Two flat guards form a roof over a camera drone's propellers, one sloping down 28° to each side. Sizes in mm on the top face: u down the slope from the ridge, y forward.

- M2 screws into seats below at (11.5, 35), (43, 0) and (24.7, -66.3).
- The 63.5 mm propellers turn on vertical axes 39.5 outboard of the ridge at y ±37, their tips 45 to 47 below it. With the drone level, a flat wall must meet the guard first.
- A 10 mm battery strap wraps an edge at y 0, near u 25 to 30.
- Canopy hooks need an edge at u 18.3 from y 41 to 56.
- Jaws grip a 6.6 mm wide rib on y 0, from u 62.5 to 68.5.
- A foot under the front outer corner takes 10 N upward, 75 outboard of the ridge at y 48.5. It may rise 3.9 mm at most.
- 1,000 a year, at low cost.

One flat shape can serve both sides if it is simply turned over. That rules out countersinks and one-sided pockets, so everything is cut straight through 3.5 mm phenolic laminate on a mill.

The rims stand outside the propeller discs, with the nearest inner edge about 3.5 mm from the blade tips. The wall margin is smallest at the rear, at 6.6 mm. Big bays leave the air path open.

The front foot sets the thickness. Square to the guard it pushes 8.8 N. Over 45 mm of side rim, 5.7 mm wide, that is 8.8 x 45 x 6 / (5.7 x 3.5²) = 34 MPa, with the front rim's help ignored. I estimate a 2.5 mm rise at the foot, to be tested.

The strap wraps a 4.7 mm bar between an edge notch and a 12.4 mm wide slot. A second notch, at u 18.3, takes the canopy hooks.

The part in build123d (millimetres):

```python
"""Guard. One plate serves both sides: turned over, it is the port guard."""

import math
from build123d import *

M2_CLEAR = 2.2
SEAT_Y = -66.3
GUARD_T = 3.5
NOSE_Y = 78.5
RAIL_U, TAB_U, NOTCH_U, RIB_Y, RIM_R = 23, 8.5, 18.3, 3.3, 6
NOTCH_Y = (41, 56)
STRAP_U, STRAP_SLOT_Y = (24.8, 29.5), 5.8
RIM_WAIST, RIM_CORNER, RIM_NOSE = (86.5, 12), (95.5, 60), (48.5, NOSE_Y)
BAY_WAIST, BAY_CORNER, BAY_NOSE = (79, RIB_Y), (89.5, 55.5), (49, 71.5)
GUARD_EDGE = [(22, -68.5, 2), (26.5, -75.3, 3), (56, -75.3, 5), (90.5, -63.5, 6), (90.5, -34.5, 10), (86.5, -12, 10), (*RIM_WAIST, 10),
              (*RIM_CORNER, RIM_R), (*RIM_NOSE, 5), (31, NOSE_Y, 3), (17, 68, 2), (17, 57.5, 1), (NOTCH_U, NOTCH_Y[1], 1.2), (NOTCH_U, NOTCH_Y[0], 1.2),
              (11, NOTCH_Y[0], 1.5), (TAB_U, 38.5, 1.5), (TAB_U, 33, 1.5), (12, 30, 2), (20.5, 30, 1.5), (RAIL_U, 27.5, 1.5),
              (RAIL_U, 7.5, 1), (STRAP_U[0], STRAP_SLOT_Y, 1.2), (STRAP_U[0], -STRAP_SLOT_Y, 1.2), (RAIL_U, -7.5, 1), (RAIL_U, -45, 1.5), (22, -47, 1.5)]
GUARD_FRONT_BAY = [(27, 11.5, 3), (51, RIB_Y, 10), (*BAY_WAIST, 8), (*BAY_CORNER, RIM_R), (*BAY_NOSE, 3), (35.3, 71.5, 2), (25, 63, 2), (25, 39.5, 1.2), (27, 37.5, 1.2)]
GUARD_REAR_BAY = [(27, -11.5, 3), (27, -57, 2), (32, -62, 1.5), (32, -66, 1.5), (34.8, -69.5, 1.5), (54.5, -69.5, 3), (85.5, -58, 7),
                  (85.5, -35, 10), (79, -RIB_Y, 8), (51, -RIB_Y, 10)]
GUARD_SLOT = [(STRAP_U[1], -6.2, 1.2), (33, -6.2, 1.2), (38.5, -3, 1.2), (38.5, 3, 1.2), (33, 6.2, 1.2), (STRAP_U[1], 6.2, 1.2)]
GUARD_FRONT_HOLE, GUARD_MID_HOLE, GUARD_REAR_HOLE = (11.5, 35), (43, 0), (24.7, SEAT_Y)
GUARD_HOLES = [GUARD_FRONT_HOLE, GUARD_MID_HOLE, GUARD_REAR_HOLE]


def rounded(corners, plane=Plane.XY):
    """A face through corners (x, y, radius), bounded by lines and arcs."""
    turns = []
    for before, here, after in zip([corners[-1], *corners], corners, [*corners[1:], corners[0]]):
        at, radius = Vector(*here[:2]), here[2] if len(here) > 2 else 0
        back, on = (Vector(*before[:2]) - at).normalized(), (Vector(*after[:2]) - at).normalized()
        half = math.acos(back.dot(on)) / 2
        leg, rise = radius / math.tan(half), radius / math.sin(half) - radius
        turns.append((at + back * leg, at + (back + on).normalized() * rise, at + on * leg) if radius else (at,))
    edges = []
    for turn, following in zip(turns, [*turns[1:], turns[0]]):
        edges += [Edge.make_three_point_arc(*turn)] if len(turn) > 1 else []
        edges.append(Edge.make_line(turn[-1], following[0]))
    face = Face(Wire(edges))
    return plane * (face if face.normal_at().Z > 0 else -face)


with BuildPart() as guard:
    with BuildSketch():
        add(rounded(GUARD_EDGE))
        add([rounded(bay) for bay in (GUARD_FRONT_BAY, GUARD_REAR_BAY, GUARD_SLOT)], mode=Mode.SUBTRACT)
    extrude(amount=GUARD_T)
    with Locations(*GUARD_HOLES):
        Hole(M2_CLEAR / 2)

result = guard.part
```
